A 0.4 mm nickel-titanium wire has to be gripped on top of a moving slider, without slip and without a knot. The wire runs forward along the slider's centreline and pulls up to 94 N when its motor stalls.

The slider's top is 38 long and 29 wide. Taking its centre as datum, it has M3 threads, 6.3 deep, at x = 0 and 15, y = ±10. Counterbores 6 across for other screws lie at x = ±7.5, y = ±10. The rear pair should stay uncovered. Another slider faces this one, so nothing may stand more than 7 above the top. A technician must be able to release the wire with a short hexagon key. Thirty pieces a year.

The plate squeezes the wire over its whole length, so I make it 23 long. From the slider's front edge that ends 0.5 short of the rear counterbores. It is milled 6061-T6, 29 wide and 4.5 thick, with four countersunk M3 screws, so nothing stands above it.

The wire lies in a 90° vee, 0.7 wide and 0.35 deep, along the underside. In it a 0.4 mm wire stands 0.13 proud, so the screws press on the wire and not only on the slider. With 500 N from each screw and a friction of 0.15, the slider's face and the two flanks hold over 600 N, against 94 N. The vee keeps the wire central while the screws are tightened. Four spare 2.5 mm holes pass beside it.

CAD program (OpenSCAD, mm):

```openscad
// Crimp plate. Its origin is the middle of its underside, which lies at x = 7.5, y = 0 on the slider's top.

$fn = 96;

CLEAR_3 = 3.4;
SINK_D = 6.8;
SLIDER_W = 29;
CRIMP_L = 23;
CRIMP_T = 4.5;
CRIMP_HOLES = [15, 20];
CRIMP_EYES = [6, 8];
CRIMP_EYE_D = 2.5;
CRIMP_GROOVE = 0.35;  // a vee from which the wire stands 0.13 proud, so that the plate squeezes it
eps = 0.01;

module corners(size) {
    for (u = [-1, 1], v = [-1, 1])
        translate([u * size[0] / 2, v * size[1] / 2, 0])
            children();
}

// Cuts down from z = 0, with an optional 45 degree lead-in
module bore(d, depth, lead_in = 0) {
    translate([0, 0, -depth - eps])
        cylinder(d = d, h = depth + 2 * eps);
    if (lead_in > 0)
        translate([0, 0, -lead_in])
            cylinder(r1 = d / 2, r2 = d / 2 + lead_in + eps, h = lead_in + eps);
}

module countersunk(depth) {
    bore(CLEAR_3, depth, (SINK_D - CLEAR_3) / 2);
}

module groove() {
    rotate([90, 0, 90])
        linear_extrude(height = CRIMP_L + 2 * eps, center = true)
            polygon([
                [-CRIMP_GROOVE - eps, -eps],
                [CRIMP_GROOVE + eps, -eps],
                [0, CRIMP_GROOVE]
            ]);
}

difference() {
    translate([-CRIMP_L / 2, -SLIDER_W / 2, 0])
        cube([CRIMP_L, SLIDER_W, CRIMP_T]);
    translate([0, 0, CRIMP_T]) {
        corners(CRIMP_HOLES) countersunk(CRIMP_T);
        corners(CRIMP_EYES) bore(CRIMP_EYE_D, CRIMP_T);  // spare holes
    }
    groove();
}
```
